Under each paw of a stuffed toy cat, four toe pads and a main pad show through the cloth sole. They should feel soft and give under a finger. Positions are in mm from the middle of the sole's outer face, toes toward −y.

- The sole is 1 mm cloth with 6.8 mm holes at (±4.9, −8.5) and (±11.2, −0.8), and a 13.3 mm hole at (0, 6).
- Behind the sole the paw is rounded: about 35 mm wide at the cloth and 42 mm wide 3 mm further in. Loose fibre fills it.
- Any one pad may be pulled straight out with 90 N.
- A pad that does come free must not fit a cylinder of 31.7 mm (ISO 8124-1).
- The mould opens in one straight line.
- 40,000 a year; one part for all paws.

Five separate pads would each be a small part, so all five stand on one backing behind the cloth. At 34 mm across it is wider than the 31.7 mm cylinder, and two and a half times as wide as the largest hole. The backing is flat over the middle 20 mm and then falls back by 3 mm, because the paw is wider further in.

It is injection moulded in TPE, which is soft enough for a fingertip. Each pad is hollow behind, with a 2 mm skin, so it yields. The hollows open to the rear and the stems have 1° of draft, so a plain two-part mould releases them. The toe pads are 6.5 mm across, 0.3 mm less than their holes, and stand 2.4 mm proud. The main pad stands 3 mm proud.

The 90 N pull is hardest on a toe pad's foot, where the backing is 1.2 mm thick: 90 / (π × 6.55 × 1.2) = 3.6 MPa in shear. That is high for a soft grade, and a torn-off toe pad would fit the cylinder, so the grade must be chosen by a pull test.

CAD program (FreeCAD, mm):

```python
"""Paw pad. Four toe pads and the main pad on one backing, toes toward -y."""

import math
import FreeCAD as App
import Part
from FreeCAD import Vector

PLUSH = 1.0  # short plush with its pile, and lining cloth
SEAM_GAP = 0.1  # between two layers that are sewn face to face
PAD_BACKING_D, PAD_BACKING_T, PAD_FLAT_D, PAD_DISH = 34, 1.2, 20, 3  # wider than the 31.7 small-parts cylinder of ISO 8124-1
PAD_TOES = [(side * x, y) for x, y in ((4.9, -8.5), (11.2, -0.8)) for side in (1, -1)]
PAD_BEANS = [*((at, 6.5, 2.4) for at in PAD_TOES), ((0, 6), 13, 3)]  # centre, diameter, height above the sole
PAD_SKIN = 2
PAD_DRAFT = 1
PAD_FACE_Z = -PLUSH - SEAM_GAP  # the sole's outside is z = 0
PAD_RIM_Z = PAD_FACE_Z - PAD_DISH - PAD_BACKING_T


def dish(top, rim_t=0):
    """All that lies behind a dished face of the backing, down to a flat bottom."""
    rim = PAD_BACKING_D / 2
    solid = Part.makeCone(rim, PAD_FLAT_D / 2, PAD_DISH, Vector(0, 0, top - PAD_DISH))
    if rim_t:
        solid = solid.fuse(Part.makeCylinder(rim, rim_t, Vector(0, 0, top - PAD_DISH - rim_t))).removeSplitter()
    return solid


def bean(at, d, height, inset=0):
    """One pad, or the hollow in it: a drafted stem through the cloth, and a dome."""
    x, y = at
    r, top, shoulder = d / 2 - inset, height - inset, 0.4 - inset / 2
    stem_h = shoulder - PAD_RIM_Z
    stem = Part.makeCone(r + stem_h * math.tan(math.radians(PAD_DRAFT)), r, stem_h, Vector(x, y, PAD_RIM_Z))
    dome_h = top - shoulder
    dome_r = (r**2 + dome_h**2) / (2 * dome_h)
    latitude = 90 - 2 * math.degrees(math.atan2(dome_h, r))
    dome = Part.makeSphere(dome_r, Vector(x, y, top - dome_r), Vector(0, 0, 1), latitude, 90, 360)
    return stem.fuse(dome)


def pad_hollows():
    return [dish(PAD_FACE_Z - PAD_BACKING_T), *(bean(*sizes, PAD_SKIN) for sizes in PAD_BEANS)]


pad = dish(PAD_FACE_Z, PAD_BACKING_T)
pad = pad.fuse([bean(*sizes) for sizes in PAD_BEANS]).removeSplitter()
pad = pad.cut(pad_hollows())

result = pad
Part.show(result)
```
